A drone's rotor arm folds rearward by hand. This part ends the arm at its root, and makes both the hinge and the surface that the lock grips.

Distances run along the arm from the fold axis:
- Arm: 50 mm tube, starting at 26 mm.
- Shoulder: a half shell of 60.1 mm bore, up to about 93 mm. A jaw presses the part into it at 70 mm.
- Hinge: two bronze pivots on the fold axis, above and below. Each has a 20 mm foot whose face lies 28 mm from the arm's centre line, and an M8 screw through it.
- Two 6.5 mm leads, a 5.2 mm cable and a 10 mm hose pass from shoulder to tube and must survive folding. A rubber grommet for a 35 mm hole in a 6 mm wall keeps them off the hole's edge and leaves 31 mm open.
- The arm must stop at 90° against a shoulder wall 20.8 mm from the fold axis.
- Load: 430 N of lift, 530 mm out on the level; the arm rises 16°.
- 2,000 a year, outdoors.

Most surfaces are round and share one axis: the lock's seat, the tube's socket and the cable way. I turn the part from 6061-T6 tube, then mill the hinge end, drill it and anodise it.

Outside it is 60 mm, to lie in the half shell. The socket is 50.1 mm and runs from 26 to 94 mm. The arm is bonded in, with two M4 screws as a second hold. Lift bends the joint with 430 N × 0.44 m = 190 N m at the socket's mouth; over two thirds of the 68 mm depth that is a pair of forces of about 4.2 kN.

At the hinge a 36 mm slot leaves a fork of two tongues, 10 mm thick at the middle. Each has a flat for the pivot's foot and an M8 thread. Leads and hose pass between the tongues and through a 35 mm bore, right across the fold axis, so folding bends them but hardly pulls them.

Side flats at 20.8 mm on the fork meet the shoulder's wall at 90°.

CAD program (build123d, mm):

```python
"""Root sleeve. Z runs out along the arm from the fold axis, which is the Y axis here."""

import math
from collections import namedtuple
from functools import cache
from build123d import *

X = Vector(1, 0, 0)
Y = Vector(0, 1, 0)
BOTH = (1, -1)
CUT = Mode.SUBTRACT
PITCH = {3: 0.5, 4: 0.7, 5: 0.8, 6: 1.0, 8: 1.25}  # ISO 261 coarse
Bore = namedtuple("Bore", "at along d depth kind", defaults=["through"])


def oblong(length, width, r=0, at=(0, 0)):
    return [(at[0] + i * length / 2, at[1] + j * width / 2, r) for i, j in ((1, -1), (1, 1), (-1, 1), (-1, -1))]


def facing(at, z_dir, x_dir=None):
    return Plane(Vector(at), x_dir=x_dir, z_dir=z_dir).location


SLEEVE_D, SLEEVE_BORE, SLEEVE_START, SLEEVE_SEAT, SLEEVE_END = 60, 35, -30, 26, 94
SLEEVE_FORK, SLEEVE_SLOT, SLEEVE_FLAT = 20, 36, 28
SLEEVE_STOP = 20.8  # the folded arm rests with these flats of its fork on the shoulder's end wall
SLEEVE_SCREWS_X = (36, 49)
ARM_D = 50


def blended(points, radii, closed):
    """Straight lines through points, with an arc of the given radius in each corner."""
    stops = []
    for k, (here, r) in enumerate(zip(points, radii)):
        if not r:
            stops.append((here, None, here))
            continue
        back, on = (points[k - 1] - here).normalized(), (points[(k + 1) % len(points)] - here).normalized()
        half = math.radians(back.get_angle(on)) / 2
        stops.append((here + back * (r / math.tan(half)), here + (back + on).normalized() * (r / math.sin(half) - r), here + on * (r / math.tan(half))))
    edges = []
    for k, (start, middle, end) in enumerate(stops):
        if middle is not None:
            edges.append(Edge.make_three_point_arc(start, middle, end))
        if closed or k + 1 < len(stops):
            edges.append(Edge.make_line(end, stops[(k + 1) % len(stops)][0]))
    return Wire(edges)


def outline(corners, plane=Plane.XY):
    """A sketch face from corners (u, v) or (u, v, radius)."""
    if sum(a[0] * b[1] - a[1] * b[0] for a, b in zip(corners, [*corners[1:], corners[0]])) < 0:
        corners = corners[::-1]
    return Face(blended([plane.from_local_coords((*c[:2], 0)) for c in corners], [c[2] if len(c) > 2 else 0 for c in corners], True))


def pad(corners, plane, start, end, mode=Mode.ADD):
    extrude(outline(corners, plane.offset(start)), end - start, dir=plane.z_dir, mode=mode)


def block(xs, ys, zs, mode=Mode.ADD, r=0):
    pad(oblong(abs(xs[1] - xs[0]), abs(ys[1] - ys[0]), r, (sum(xs) / 2, sum(ys) / 2)), Plane.XY, *zs, mode)


def turned(profile, mode=Mode.ADD):
    """A profile of (radius, z) revolved about Z."""
    revolve(outline(profile, Plane.XZ), Axis.Z, mode=mode)


def core_hole(hole):
    """Diameter and full depth of the drill under a tap."""
    return round(hole.d - PITCH[hole.d] + 0.01, 1), hole.depth + 3 * PITCH[hole.d]


def drill(holes):
    """Cuts holes; blind ones end in the drill's 118 degree point."""
    tools = []
    for hole in holes:
        d, depth = core_hole(hole) if hole.kind == "blind tap" else (hole.d, hole.depth)
        profile = [(0, -0.5), (hole.d / 2, -0.5), (hole.d / 2, hole.depth)]
        profile += [(d / 2, hole.depth), (d / 2, depth)] if hole.kind == "blind tap" else []
        profile += [(0, depth + 0.3 * d * hole.kind.startswith("blind"))]
        tools.append(facing(hole.at, hole.along) * Solid.revolve(outline(profile, Plane.XZ), 360, Axis.Z))
    add(tools, mode=CUT)


SLEEVE_PROFILE = [(SLEEVE_BORE / 2, SLEEVE_START), (SLEEVE_D / 2, SLEEVE_START), (SLEEVE_D / 2, SLEEVE_END - 2), (SLEEVE_D / 2 - 2, SLEEVE_END),
                  (ARM_D / 2 + 0.85, SLEEVE_END), (ARM_D / 2 + 0.05, SLEEVE_END - 0.8), (ARM_D / 2 + 0.05, SLEEVE_SEAT), (SLEEVE_BORE / 2, SLEEVE_SEAT)]
SLEEVE_HOLES = [*[Bore((0, i * SLEEVE_FLAT, 0), -i * Y, 8, 11, "tap") for i in BOTH], *[Bore((-SLEEVE_D / 2, 0, z), X, 4, 6, "tap") for z in SLEEVE_SCREWS_X]]


@cache
def make_root_sleeve():
    with BuildPart() as sleeve:
        turned(SLEEVE_PROFILE)
        for ys in ((-SLEEVE_SLOT / 2, SLEEVE_SLOT / 2), (SLEEVE_FLAT, SLEEVE_D), (-SLEEVE_D, -SLEEVE_FLAT)):
            block((-SLEEVE_D, SLEEVE_D), ys, (SLEEVE_START, SLEEVE_FORK), CUT)
        for xs in ((SLEEVE_STOP, SLEEVE_D), (-SLEEVE_D, -SLEEVE_STOP)):
            block(xs, (-SLEEVE_D, SLEEVE_D), (SLEEVE_START, SLEEVE_FORK), CUT)
        drill(SLEEVE_HOLES)
    return sleeve.part


result = make_root_sleeve()
```
